- A swivel pin: it joins a mower's caster fork to the chassis and lets it turn without end.
- Heights are above the ground. The fork's plastic grips the pin from z 64 to 73.5.
- Two plain bushes, 8 mm bore before they are pressed in, guide it between z 73.5 and 93.
- When the nose is lifted the pin must fall 5 mm by its own weight and that of the fork, then hang on a DIN 6799 clip, size 7, 0.9 thick, that lands on the upper bush.
- A 5 × 2 magnet sits in its top end, level with it. A sensor reads it through a closed dome whose roof is at z 104.5.
- The wheel touches the ground 20 mm behind the pin; worst load 67 N.
- Damp, with grass and fertiliser. 40,000 a year.

The pin must drop freely every time, because the drop is what reports a lift. Pressing closes the bushes a little, so the diameter is 7.85 mm and not 8.

The worst bending is at the fork: 67 N × 20 mm = 1,340 N mm, over 47 mm³ gives 28 MPa. That is far below what 304 bears, and 304 doesn't rust in wet grass.

It is 39 mm long, from z 64 to 103, which leaves 1.5 mm under the dome. One heading blow on cut wire chamfers the ends and sinks the 2 mm pocket for the magnet. The clip's groove is then rolled in, with no chips and no turning. It starts at z 98, 5 mm above the upper bush, and that distance is the drop. It lies above both bushes, where the pin doesn't bend. The length inside the fork gets a rolled knurl, which is drawn plain.

CAD program (OpenSCAD, mm):

```openscad
// Caster stem.

$fn = 96;

CASTER_DROP = 5;
STEM_D = 7.85;
STEM_LOW = 64;
STEM_TOP = 103;
HOLDER_TOP = 92;
STEM_CLIP = HOLDER_TOP + 1 + CASTER_DROP;
STEM_GROOVE = 0.95;

r = STEM_D / 2;  // knurled inside the fork, and drawn plain

rotate_extrude()
    polygon([
        [0, STEM_LOW],
        [r - 0.5, STEM_LOW],
        [r, STEM_LOW + 0.5],
        [r, STEM_CLIP],
        [3.5, STEM_CLIP],
        [3.5, STEM_CLIP + STEM_GROOVE],
        [r, STEM_CLIP + STEM_GROOVE],
        [r, STEM_TOP - 0.4],
        [r - 0.4, STEM_TOP],
        [2.55, STEM_TOP],
        [2.55, STEM_TOP - 2],
        [0, STEM_TOP - 2]
    ]);
```
